- Caps a stack of eight pouch cells in a battery pack, carries the board for their tabs, and insulates the pouches from its solder joints (28.4 V).
- Datum: rear end plate's inner face, plates' upper edges, mid-width.
- End plates: 54 mm wide, 1.5 thick, 61.5 apart.
- Cells: 53 wide, 6 thick, first centred at depth 4.5, then every 7.5. Shoulders at height −8.5; 0.6 mm seals end at −1.5. Tabs, 10 × 0.2, rise at ±12.
- Thermistor strip, 3.6 × 0.5, rises mid-width at depth 37.75.
- Board: 53 wide, 1.6 thick, underside at +3.9, pins 1.4 below that. The case holds it down beyond ±24.5. The board's 3.2 mm screw holes lie mid-width at depths 15.75 and 45.75.
- Shock of 30 g lifts each cell with 0.082 × 30 × 9.81 ≈ 24 N; seals must stay unloaded.
- Room: 54.8 wide.
- Cabinet air to 40 °C; self-extinguishing.
- 6,000 a year.

The part must insulate, guide sixteen tabs and catch eight cells. At 6,000 a year I mould it in PC-ABS V0, which insulates and goes out by itself.

- **Deck:** 54 × 64.5 × 1.5 mm, so it rests on both plates' edges. Skirts 2.4 mm deep drop between the plates and locate it.
- **Fins:** two per cell, 8.3 mm deep, end 0.2 mm above the shoulders. They catch a lifted cell at about 24 / 92 ≈ 0.26 MPa, while its seal stands free in a 2.5 mm pocket.
- **Funnels:** tab openings narrow upward from 13 × 2.2 to 12.2 × 1.4 mm, to lead the tabs in.
- **Rails:** 2.4 mm high, under the board edges that the case holds down. The board's pins clear the deck by 1 mm.
- **Bosses:** they stand between the seals, for 2.9 × 9.5 mm tapping screws. Pilot holes 8.6 mm deep end over a 1.5 mm floor, which shuts the tips off.

CAD program (build123d, mm):

```python
"""Tab carrier. It caps both pressure plates, and lies between the pouches and all solder joints. z is the brief's height; y runs against its depth, and the rear plate's inner face lies at y = -3.8."""

from build123d import *

SIDES = (-1, 1)
DOWN = (Align.CENTER, Align.CENTER, Align.MAX)
WALL = 2
RIB_DRAFT = 0.6
FIT = 0.2
RIB = 1.1
CELLS, CELL_W, CELL_L, CELL_T, CELL_Y, SEAL = 8, 53, 117, 6, -65.5, 7
TAB = (10, 10, 0.2)
TAB_X = 12
PAD_GAP = 1.5
PLATE = (54, 119, 1.5)
BAND_T = 0.3
CELL_PITCH, STACK_Z = CELL_T + PAD_GAP, WALL + BAND_T + PLATE[2]
CELL_Z = [STACK_Z + PAD_GAP + CELL_T / 2 + k * CELL_PITCH for k in range(CELLS)]
PAD_Z = [STACK_Z + PAD_GAP / 2 + k * CELL_PITCH for k in range(CELLS + 1)]
STACK_TOP = PAD_Z[-1] + PAD_GAP / 2
CARRIER_Y, DECK, RAIL_H, FIN_PITCH = CELL_Y + CELL_L + 1.5, 1.5, 2.4, 3.6
BOSSES, BOSS_D, PILOT, PILOT_L = [(0, -PAD_Z[2]), (0, -PAD_Z[-3])], 6, 2.4, 8.6
TAB_BOARD = (53, 66)
NTC = (3.6, 50, 0.5)
NTC_PAD = 5


def slab(length, width, t, r, holes=(), centre=(0, 0)):
    """A flat piece with round corners and holes (x, y, d)."""
    with BuildPart() as flat:
        with BuildSketch():
            with Locations(centre):
                RectangleRounded(length, width, r)
            for x, y, d in holes:
                with Locations((x, y)):
                    Circle(d / 2, mode=Mode.SUBTRACT)
        extrude(amount=t)
    return flat.part


def carrier_top():
    """Deck, rails and bosses, on which the tab board lies."""
    depth, middle = STACK_TOP - STACK_Z + 2 * PLATE[2], -(STACK_Z + STACK_TOP) / 2
    with BuildPart() as top:
        add(slab(PLATE[0], depth, DECK, 1, centre=(0, middle)))
        with BuildSketch(Plane.XY.offset(DECK)):
            with Locations((0, middle)), GridLocations(TAB_BOARD[0] - 2 * RIB, 0, 2, 1):
                Rectangle(RIB, depth - 2)
            with Locations(BOSSES):
                Circle(BOSS_D / 2)
        extrude(amount=RAIL_H, taper=RIB_DRAFT)
    return top.part


def carrier_pilots():
    with BuildPart() as pilots:
        with BuildSketch(Plane.XY.offset(DECK + RAIL_H)):
            with Locations(BOSSES):
                Circle(PILOT / 2)
        extrude(amount=-PILOT_L, taper=RIB_DRAFT)
    return pilots.part


with BuildPart() as carrier:
    add(carrier_top())
    # Two fins pocket each seal, and stand over that cell's shoulders
    with BuildSketch():
        with Locations([(0, -z) for z in CELL_Z]), GridLocations(0, FIN_PITCH, 1, 2):
            Rectangle(CELL_W - 3, RIB)
    extrude(amount=CELL_Y + CELL_L - SEAL + FIT - CARRIER_Y, taper=RIB_DRAFT)
    # Skirts, inside the plates
    with Locations((0, -STACK_Z - RIB / 2), (0, RIB / 2 - STACK_TOP)):
        Box(CELL_W - 3, RIB, RAIL_H, align=DOWN)
    # The bosses are closed under the screws' tips
    with BuildSketch():
        with Locations(BOSSES):
            Circle(BOSS_D / 2)
    extrude(amount=RAIL_H - PILOT_L, taper=RIB_DRAFT)
    add(carrier_pilots(), mode=Mode.SUBTRACT)
    # Funnels lead the tabs and the thermistor to the board
    with BuildSketch():
        with Locations([(s * TAB_X, -z) for s in SIDES for z in CELL_Z]):
            SlotOverall(TAB[0] + 3, 2.2)
        with Locations((0, -PAD_Z[NTC_PAD])):
            SlotOverall(NTC[0] + 3.4, 2.6)
    extrude(amount=DECK, taper=15, mode=Mode.SUBTRACT)

result = carrier.part
```
